A child wakes and stops a robot puppy toy with a button on its chest. This part passes the thumb's push to a small switch inside.

Distances run forward from the front face of the switch's circuit board, in mm:
- The switch's plunger ends at 4.3, on the centre line. It needs 1.6 N and moves 0.25. It must be free when nobody presses.
- The board is 1.2 thick and has two 2.4 holes, 10.4 to each side of centre.
- The chest has an oval opening, 18.8 wide and 12.3 high. Beside it, the wall's rear face can stop the part at 6.9.
- The rim round the opening ends at 12.8 at most; the thumb must feel the button ahead of it.
- The chest splits along the opening's horizontal centre line, so the part can be laid in from above.
- It must not fall out or jam when pressed off centre.
- Dry indoor use; 100,000 a year.

Pressed at its edge, an 18 mm button tips and jams unless something guides it well behind the face. Two pins, 2.1 mm at the tip, therefore run back through the board's 2.4 mm holes and stand 0.3 mm out behind.

The body is a hollow oval of 18.5 × 12 mm with 1.3 mm walls, which leaves 0.15 mm round it in the opening. Its domed face stands 15 mm ahead of the board, at least 2 mm proud of the rim. Two wings make it 23.5 mm wide at the back. They catch behind the chest, and since the opening splits, they can be laid in.

A central stem ends 0.35 mm short of the plunger, so tolerances cannot hold the switch down. The whole stroke is 0.6 mm. I mould it in black ABS in one piece, with stem and pins drafted along the stroke, the direction in which the mould opens.

The part in FreeCAD (millimetres):

```python
"""Power button. Forward is -x and up is +z; the front face of the switch's board lies at x = -23.5."""

import math
import FreeCAD as App
import Part
from FreeCAD import Vector

DRAFT = 0.7
BUTTON_SIZE, BUTTON_FACE, BUTTON_BACK = (18.5, 12), -38.5, -30.4
BUTTON_GAP = 0.35
BUTTON_PIN_D, BUTTON_PIN_Y = 2.1, 10.4  # two pins guide it in the switch board
SWITCH_BOARD_X = -23.5
SWITCH_H = 4.3
BOARD_T = 1.2
BOTH = (1, -1)
YZ = App.Placement(Vector(0, 0, 0), App.Rotation(Vector(0, 1, 0), Vector(0, 0, 1), Vector(1, 0, 0)))


def running(steps):
    """The running total of steps, from 0."""
    run = [0]
    for step in steps:
        run.append(run[-1] + step)
    return run


def section(row, count):
    """Evenly spaced points all round a row's outline, an ellipse."""
    x, y0, y1, z0, z1 = row
    fine = []
    for k in range(241):
        turn = -2 * math.pi * k / 240
        c, s = math.cos(turn), round(math.sin(turn), 9)
        fine.append(Vector(x, (y0 + y1) / 2 + (y1 - y0) / 2 * c, (z0 + z1) / 2 + (z1 - z0) / 2 * s))
    run = running((b - a).Length for a, b in zip(fine, fine[1:]))
    points = []
    for k in range(count):
        s = run[-1] * k / count
        i = min(sum(r <= s for r in run), 240)
        points.append(fine[i - 1] + (fine[i] - fine[i - 1]) * ((s - run[i - 1]) / (run[i] - run[i - 1])))
    return points


def even(rows, count):
    """Rows at even steps on a cubic spline through the given ones. An end row without width closes the body round."""
    steps = [math.hypot(b[0] - a[0], math.dist(a[1:], b[1:]) / 2) for a, b in zip(rows, rows[1:])]
    rates = [[(v - u) / h for u, v in zip(a, b)] for a, b, h in zip(rows, rows[1:], steps)]
    slopes, tips = [*rates, rates[-1]], [row[1] == row[2] for row in (rows[0], rows[-1])]
    for _ in range(30):
        for k in range(1, len(steps)):
            g, h = steps[k - 1], steps[k]
            slopes[k] = [(3 * (h * p + g * q) - h * u - g * v) / (2 * (g + h))
                         for p, q, u, v in zip(rates[k - 1], rates[k], slopes[k - 1], slopes[k + 1])]
        for k, near, tip in zip((0, -1), (1, -2), tips):
            slopes[k] = [0 if tip and i == 0 else (3 * p - u) / 2 for i, (p, u) in enumerate(zip(rates[k], slopes[near]))]
    run, out = running(steps), []
    first, last = 1.8 * tips[0], run[-1] - 1.8 * tips[1]
    for i in range(count):
        s = first + (last - first) * i / (count - 1)
        k = min(sum(r <= s for r in run), len(steps)) - 1
        t, h = (s - run[k]) / steps[k], steps[k]
        out.append([(1 + 2 * t) * (1 - t) ** 2 * a + t * (1 - t) ** 2 * h * p + t * t * (3 - 2 * t) * b + t * t * (t - 1) * h * q
                    for a, b, p, q in zip(rows[k], rows[k + 1], slopes[k], slopes[k + 1])])
    return out


def rings(rows, inset, skirt):
    """The sections of a body, moved inward by inset. Its open end runs on past its rim by skirt."""
    count, stations = 24, min(3 * len(rows), 26)
    grid, out = [section(row, count) for row in even(rows, stations)], []
    for i, ring in enumerate(grid):
        points = []
        for j, p in enumerate(ring):
            along = grid[min(i + 1, stations - 1)][j] - grid[max(i - 1, 0)][j]
            across = ring[(j + 1) % count] - ring[j - 1]
            outward = along.cross(across).normalize()
            points.append(p - outward * inset)
        if i in (0, stations - 1):
            row, way = (rows[-1], 1) if i else (rows[0], -1)
            x = sum(p.x for p in points) / len(points) if row[1] == row[2] else row[0] + way * skirt
            points = [Vector(x, p.y, p.z) for p in points]
        out.append(points)
    return out


def hull(rows, inset=0, skirt=0):
    """The smooth solid through rows."""
    wires = []
    for points in rings(rows, inset, skirt):
        curve = Part.BSplineCurve()
        curve.interpolate(Points=points, PeriodicFlag=True, Parameters=[float(k) for k in range(len(points) + 1)])
        wires.append(Part.Wire([curve.toShape()]))
    return Part.makeLoft(wires, True, False, False, 8)


def post(at, way, length, d, taper=DRAFT):
    """A boss, pin or hole: d across at its start, widening by taper along way."""
    return Part.makeCone(d / 2, d / 2 + length * math.tan(math.radians(taper)), length, Vector(*at), Vector(*way))


def block(xs, ys, z0, z1, r, taper=DRAFT):
    """A rib, pad or pocket: the rectangle xs by ys at z0, with corner radius r, widening by taper toward z1."""
    corners = [(xs[1] - r, ys[1] - r), (xs[0] + r, ys[1] - r), (xs[0] + r, ys[0] + r), (xs[1] - r, ys[0] + r)]
    wires = []
    for z, radius in ((z0, r), (z1, r + abs(z1 - z0) * math.tan(math.radians(taper)))):
        arcs = [Part.makeCircle(radius, Vector(x, y, z), Vector(0, 0, 1), 90 * k, 90 * k + 90) for k, (x, y) in enumerate(corners)]
        edges = []
        for a, b in zip(arcs, arcs[1:] + arcs[:1]):
            edges += [a, Part.makeLine(a.valueAt(a.LastParameter), b.valueAt(b.FirstParameter))]
        wires.append(Part.Wire(edges))
    return Part.makeLoft(wires, True, True)


def about(size, centre=0):
    return centre - size / 2, centre + size / 2


BUTTON_ROWS = [(BUTTON_FACE, 0, 0, 0, 0), (BUTTON_FACE + 1.2, -6, 6, -3.9, 3.9), (BUTTON_FACE + 3.2, -8.7, 8.7, -5.6, 5.6),
               (BUTTON_FACE + 5.5, -9.2, 9.2, -5.9, 5.9), (BUTTON_BACK + 1.2, *about(BUTTON_SIZE[0]), *about(BUTTON_SIZE[1]))]

button = hull(BUTTON_ROWS)
wings = block(about(BUTTON_SIZE[0] + 5), about(5), BUTTON_BACK, BUTTON_BACK + 1.1, r=1)  # wings behind the chest
button = button.fuse(wings.transformed(YZ.toMatrix()))
button = button.cut(hull(BUTTON_ROWS, 1.3, skirt=1))
stem = post((SWITCH_BOARD_X - SWITCH_H - BUTTON_GAP, 0, 0), (-1, 0, 0), SWITCH_BOARD_X - SWITCH_H - BUTTON_GAP - BUTTON_FACE - 0.8, 2.8)
pins = [post((SWITCH_BOARD_X + BOARD_T + 0.3, s * BUTTON_PIN_Y, 0), (-1, 0, 0), SWITCH_BOARD_X + BOARD_T - BUTTON_BACK, BUTTON_PIN_D, 0.55) for s in BOTH]
button = button.fuse([stem, *pins]).removeSplitter()

result = button
Part.show(result)
```
